This cover closes a robot vacuum's body over its sprung left drive wheel. Datum: floor under the robot's centre; x left, y tailward, z up.
- Chassis rim z 26; 2.9 screws at (146.2, −38), (146.2, 15.4), (112, 42).
- Raised tyre: 68 across, x 104–121, axis y 0, z 34.
- Arm: x 122–140, top z 60, pivot y −59.1, z 26.1, drops 25.5°. Stop it raised at y 0, z 54.4 (25 N). Horn: x 122–136, top z 71, swings y −65 to −43; stop it there. Retain the pivot pin, ending at x 140.
- Its 32 mm motor, axis y −54.4, z 46.6, reaches inward to x 96.
- Spring: 12 N, 5.6 across, x 134.8, z 69.1, hooked at y 12.
- Microswitch: 2 mm holes, 6.5 apart along x, about (121.5, −37.65), seat z 65.
- Limits: deck z 71.5 (72.6 above spring); x above 99.2; radius 156.5.
- Roof cables, at x 126 and (two, 1.6 thick) at x 140.2, mustn't touch the spring.
- 300,000 yearly.

The well has to be a dirt cover, two stops and a spring anchor at once. At this volume that is one PC-ABS moulding with 1.6 mm walls.

The roof follows what moves under it. It is at z 65 over the motor and 62 over the arm, with a hump that leaves 1.5 mm over the tyre and ends 0.4 below the deck. The inner wall is open at the front for the motor's tail, and that opening's edges lean 4° so the mould can shut there.

A rib under the low roof stops the raised arm. The horn passes through a slot whose rear end is the lower stop. The outer wall shuts the pivot pin in.

The spring hooks on a short barbed peg on a hollow tower. The pull acts only 0.6 mm above the root: 12 × 0.6/(3.2 × 2.6²/6) = 2 MPa. Two 1.9 mm pegs locate the switch, and an upright rib keeps the inner cables off the spring. The two outer ones lie only 1.8 mm from its coils, so a second rib stands between them on the low roof, 1 mm thick at x 138.1–139.1, from y −57.5 to 14 and up to z 71. It leaves 0.5 mm to the coils and 0.3 mm to the cables, which come round its front end. The 0.5 mm between it and the deck is too little for them to slip through.

CAD program (build123d, mm):

```python
"""Left wheel well."""

import math
from build123d import *

SHELL, WALL, THIN, RIB = 2.5, 2, 1.6, 1.2
DRAFT, FINE_DRAFT, SHUT_DRAFT = 1, 0.6, 4  # walls; ribs, bosses and deep pockets; edges along which the mould's halves shut on each other
ROOT = 0.6
CLEAR = 3.2
BARB, RAMP = 0.6, 45  # how far a snap hook catches, and the slope of its back, which lets go at a firm pull
DECK_Z = 74  # the upper face of the deck over the well
DECK_UNDER = DECK_Z - SHELL
CHASSIS_Z = 26
SWITCH_PRESSED = 5.35  # from a microswitch's holes to what presses it, at the stop; its lever lies flat at 5.3, and trips at about 6.8
WHEEL_STAGES = [(0.5, 12, 48), (0.6, 12, 52), (0.8, 12, 42)]  # 60.7 : 1
CASE_ROOM = (2, 14)
TYRE_D = 68
AXLE_Z, ARM_X, ARM_RISE, WHEEL_GAP = TYRE_D / 2, 122, 13, 1
PIVOT_BELOW = 21
WHEEL_DROP = 25.5
HORN_STOP_Y = -43
HORN_EYE_Z = 65.2
WHEEL_SPRING_X = 134.8
WHEEL_SPRING_Y = 12
TOWER_W = 8.4
TOWER_Y0 = 8.6
TOWER_Y1 = 21
WELL_X0, WELL_STEP_X, WELL_X1, WELL_Y0, WELL_Y1, WELL_HIGH, WELL_LOW = 102.6, 128.5, 140.7, -72, 37, 65, 62
TYRE_ROOM = 1.6
WELL_SCREWS = [(146.2, -38), (146.2, 15.4), (112, 42)]
DROP_SWITCH_X, DROP_SWITCH_Y, SWITCH_PEGS, SWITCH_PEG = 121.5, HORN_STOP_Y + SWITCH_PRESSED, 6.5, 1.9


def polar(r, angle, about=(0, 0)):
    return about[0] + r * math.cos(math.radians(angle)), about[1] + r * math.sin(math.radians(angle))


def lean(height, draft=DRAFT):
    """How far a drafted wall leans over its height."""
    return height * math.tan(math.radians(draft))


def rect(x0, x1, y0, y1, r=0):
    with BuildSketch() as sketch:
        with Locations(((x0 + x1) / 2, (y0 + y1) / 2)):
            RectangleRounded(abs(x1 - x0), abs(y1 - y0), r) if r else Rectangle(abs(x1 - x0), abs(y1 - y0))
    return sketch.sketch


def outline(*points):
    """A closed outline. A point (x, y, "arc") is the middle of an arc between its neighbours, and (x, y, r) is a corner with a radius."""
    rounds = [point for point in points if point[2:] not in ((), ("arc",))]
    points = [point[:2] if point in rounds else point for point in points]
    with BuildSketch() as sketch:
        with BuildLine():
            for before, here, after in zip(points[-1:] + points, points, points[1:] + points[:1]):
                if len(here) == 3:
                    ThreePointArc(before, here[:2], after)
                elif len(after) == 2:
                    Line(here, after)
        make_face()
        for x, y, r in (corner for corner in rounds if corner[2]):
            fillet(sketch.vertices().sort_by_distance((x, y, 0))[0], r)
    return sketch.sketch


def wrap(*circles):
    """The outline drawn taut round circles (x, y, r), given anticlockwise."""
    turns = [math.degrees(math.atan2(b[1] - a[1], b[0] - a[0]) - math.acos((a[2] - b[2]) / math.dist(a[:2], b[:2]))) for a, b in zip(circles, circles[1:] + circles[:1])]
    points = []
    for (x, y, r), start, end in zip(circles, turns[-1:] + turns, turns):
        points += [polar(r, start, (x, y)), (*polar(r, start + (end - start) % 360 / 2, (x, y)), "arc"), polar(r, end, (x, y))]
    return outline(*points)


def prism(shapes, z0, z1, mode=Mode.ADD, draft=DRAFT, on=Plane.XY):
    """Extrudes outlines from z0 to z1, up or down; they narrow toward z1 by the draft."""
    faces = [face for shape in (shapes if isinstance(shapes, list) else [shapes]) for face in shape.faces()]
    way = (0, 0, abs(z1 - z0))
    solids = [Solid.extrude_taper(face, way, draft) if draft else Solid.extrude(face, way) for face in faces]
    solids = [on.offset(z0) * (solid if z1 > z0 else solid.mirror(Plane.XY)) for solid in solids]
    return place(solids, mode)


def pins(places, d, z0, z1, mode=Mode.ADD, draft=FINE_DRAFT, on=Plane.XY):
    """Round bosses or holes, d across at z0, that narrow toward z1."""
    high, up = abs(z1 - z0), Plane(origin=(0, 0, z0), x_dir=(1, 0, 0), z_dir=(0, 0, z1 - z0))
    pin = Solid.make_cone(d / 2, d / 2 - lean(high, draft), high, up) if draft else Solid.make_cylinder(d / 2, high, up)
    return place([on * (Pos(*at) * pin) for at in places], mode)


def holes(places, d, z0, z1, on=Plane.XY):
    return pins(places, d, z0, z1, Mode.SUBTRACT, 0, on)


def place(solids, mode):
    if mode != Mode.PRIVATE:
        add(solids, mode=mode)
    return solids


def edges_at(shape, z):
    """The edges that lie level at a height."""
    return [edge for edge in shape.edges() if all(abs((edge @ t).Z - z) < 0.001 for t in (0, 0.4, 1))]


def is_sharp(solid, edge):
    """Whether two faces meet along the edge at an angle."""
    normals = [face.normal_at(edge @ 0.5) for face in solid.faces() if edge in face.edges()]
    return normals[0].get_angle(normals[-1]) > 10


def blunted(solid, rim, r):
    """A body or a room with all its corners rounded, but for those of its rim, which lies at a height."""
    kept = edges_at(solid, rim)
    return solid.fillet(r, [edge for edge in solid.edges() if edge not in kept and is_sharp(solid, edge)])


def hook_windows(places, z0, z_catch, z_far, wide=8):
    """Openings under the barbs, through which the mould forms them."""
    back = lean(abs(z_catch - z0), FINE_DRAFT)
    prism([Location((x, y), angle) * rect(-back, 2.4, -wide / 2 - 0.6, wide / 2 + 0.6) for x, y, angle in places], z_far, z0 + math.copysign(0.21, z_catch - z0), Mode.SUBTRACT, 0)


def snap_hooks(places, z0, z_catch, wide=8, thick=RIB, barb=BARB, ramp=RAMP, taper=FINE_DRAFT):
    """Hooks (x, y, angle) from a wall at z0; the barb faces along the angle, and its back catches an edge at z_catch. Their flanks lean by taper."""
    way, back = math.copysign(1, z_catch - z0), lean(abs(z_catch - z0), FINE_DRAFT)
    crest = z_catch + way * lean(barb, ramp)
    tip = crest + way * 2.4
    side = outline((-thick - 2 * back, z0), (-back, z0), (0, z_catch - way * lean(0.2, ramp)), (barb + 0.2, crest), (barb + 0.2, crest + way * 0.4), (-0.3, tip), (-thick, tip))
    hook = prism(side, -wide, wide, Mode.PRIVATE, 0, Plane.XZ)[0] & prism(rect(-9, 9, -wide / 2, wide / 2), z0, tip + way, Mode.PRIVATE, taper)[0]
    return place([Location((x, y, 0), angle) * hook for x, y, angle in places], Mode.ADD)


SIDE = Plane.YZ  # of (y, z), toward the left side


def apart(stage):
    return stage[0] * (stage[1] + stage[2]) / 2


def train(stages, turns, start=(0, 0), angle=0):
    """Place and turn of each shaft from the output to the motor, so that the teeth mesh."""
    shafts = [(start, angle)]
    for stage, turn in zip(stages[::-1], turns):
        at, angle = shafts[-1]
        shafts.append((polar(apart(stage), turn, at), (turn + 180 - (0.5 - (turn - angle) * stage[2] / 360) * 360 / stage[1]) % 360))
    return shafts


WHEEL_TRAIN = train(WHEEL_STAGES, (0, 0, 0))
WHEEL_MOTOR_AT = WHEEL_TRAIN[-1][0]
ARM_PIVOT = (WHEEL_MOTOR_AT[0], -PIVOT_BELOW)
ARMS = {s: Plane((s * ARM_X, 0, AXLE_Z), (0, *polar(1, 180 - ARM_RISE)), (s, 0, 0)) for s in (1, -1)}
PIVOT = ARMS[-1].from_local_coords(ARM_PIVOT)


def on_horn(y, z):
    """A point of the horn, given as it stands at full drop, in the arm's own frame."""
    dy, dz = y - PIVOT.Y, z - PIVOT.Z
    at = ARMS[-1].to_local_coords(Vector(0, *polar(math.hypot(dy, dz), math.degrees(math.atan2(dz, dy)) + WHEEL_DROP, (PIVOT.Y, PIVOT.Z))))
    return at.X, at.Y


def ears(places, inner, r=2.7):
    """Screw ears, each blended into the wall toward the nearest of the inner points."""
    toward = lambda at: min(inner, key=lambda other: math.dist(at, other))
    return [wrap((*at, r), (*polar(3.4, math.degrees(math.atan2(toward(at)[1] - at[1], toward(at)[0] - at[0])), at), r + 0.2)) for at in places]


SPRING_HORN = ARMS[-1].from_local_coords(on_horn(HORN_STOP_Y + 1.8, HORN_EYE_Z))
WHEEL_SPRING_Z = round(SPRING_HORN.Z, 1)
TOWER_Z = WHEEL_SPRING_Z - 0.6
DROP_SWITCH_PEGS = [(DROP_SWITCH_X + s * SWITCH_PEGS / 2, DROP_SWITCH_Y) for s in (1, -1)]


def well_body(inset, z0):
    """The well's outside, or the room in it: a box over tyre and motor, a hump for the tyre, and a lower box over the gear case."""
    out = THIN - inset
    side = outline((WELL_Y0 - 5, z0), (WELL_Y1 + 5, z0), (WELL_Y1 + 5, 43 - inset * 1.4), (23 - inset * 0.4, WELL_HIGH - inset), (WELL_Y0 - 5, WELL_HIGH - inset))
    box = prism(rect(WELL_X0 - out, WELL_STEP_X + out, WELL_Y0 - out, WELL_Y1 + out, 2 + out), z0, WELL_HIGH + 1, Mode.PRIVATE, FINE_DRAFT)[0]
    hump = prism(rect(WELL_X0 + 0.9 - out, ARM_X - WHEEL_GAP + TYRE_ROOM + out, -30, 30), WELL_HIGH - 5, DECK_Z, Mode.PRIVATE, FINE_DRAFT)[0]
    front = WELL_Y0 + 2.2
    low = wrap((WELL_STEP_X - 4, 21, 4 + out), (WELL_STEP_X - 4, front + 4, 4 + out), (WELL_X1 - 7.5, front + 7.5, 7.5 + out), (WELL_X1 - 4, 21, 4 + out))  # the bumper swings past its front corner
    tower = rect(WHEEL_SPRING_X - TOWER_W / 2 + inset, WHEEL_SPRING_X + TOWER_W / 2 - inset, TOWER_Y0 + inset, TOWER_Y1 - inset, out / 2 + 0.2)
    return [box & prism(side, 90, 150, Mode.PRIVATE, 0, SIDE)[0], hump & pins([(0, AXLE_Z)], TYRE_D + 3 + 2 * out, 90, 150, Mode.PRIVATE, 0, SIDE)[0],
            *prism(low, z0, WELL_LOW - inset, Mode.PRIVATE, FINE_DRAFT),
            *prism(tower, WELL_LOW - WALL, TOWER_Z - inset, Mode.PRIVATE, FINE_DRAFT)]


post = [(WHEEL_SPRING_X, WHEEL_SPRING_Y, 90)]
with BuildPart() as well:
    add(well_body(0, CHASSIS_Z))
    prism(ears(WELL_SCREWS, [(WELL_X1, y) for _, y in WELL_SCREWS[:2]] + [(WELL_SCREWS[2][0], WELL_Y1)], 3.4), CHASSIS_Z, CHASSIS_Z + WALL)
    box, hump, low, tower = [room.solid() for room in well_body(THIN, CHASSIS_Z)]
    add([blunted(box, CHASSIS_Z, THIN / 2), blunted(hump, WELL_HIGH - 5, ROOT), blunted(low, CHASSIS_Z, THIN / 2), tower], mode=Mode.SUBTRACT)
    prism(rect(WELL_X0 - 8, WELL_X0 + 5.4, WELL_Y0 - 8, -25.8), CHASSIS_Z, WELL_HIGH - THIN, Mode.SUBTRACT, SHUT_DRAFT)  # for the motor's tail
    prism(rect(WELL_STEP_X + 1, WELL_X1 + 0.3, -0.8, 0.8), WELL_LOW - 1, AXLE_Z + 20.42, draft=FINE_DRAFT)  # the arm's upper stop
    prism(rect(ARM_X - 0.6, ARM_X + CASE_ROOM[1] + 0.6, WELL_Y0 + 4.5, HORN_STOP_Y + 0.08), WELL_HIGH, WELL_LOW - 3, Mode.SUBTRACT, FINE_DRAFT)  # the horn's slot; its end is the lower stop
    snap_hooks(post, TOWER_Z - 0.2, WHEEL_SPRING_Z + 0.6, 3.2, 2.6, ramp=0)  # the spring's peg; its 12 N pull 0.6 above the root, 2 MPa
    hook_windows(post, TOWER_Z - 0.2, WHEEL_SPRING_Z + 0.6, TOWER_Z - THIN, 3.2)
    pins(DROP_SWITCH_PEGS, SWITCH_PEG, WELL_HIGH - 0.2, WELL_HIGH + 5, draft=0)
    prism(rect(WELL_STEP_X - 0.4, WELL_STEP_X + 0.8, -16, 16), WELL_HIGH - 0.2, DECK_UNDER - 0.5, draft=FINE_DRAFT)  # keeps the inner looms off the spring
    prism(rect(WHEEL_SPRING_X + 3.3, WHEEL_SPRING_X + 4.3, -57.5, WHEEL_SPRING_Y + 2), WELL_LOW - 0.2, DECK_UNDER - 0.5, draft=FINE_DRAFT)  # keeps the two outer ones off it; they come round its front end
    holes(WELL_SCREWS, CLEAR, CHASSIS_Z, CHASSIS_Z + WALL)

result = well.part
```
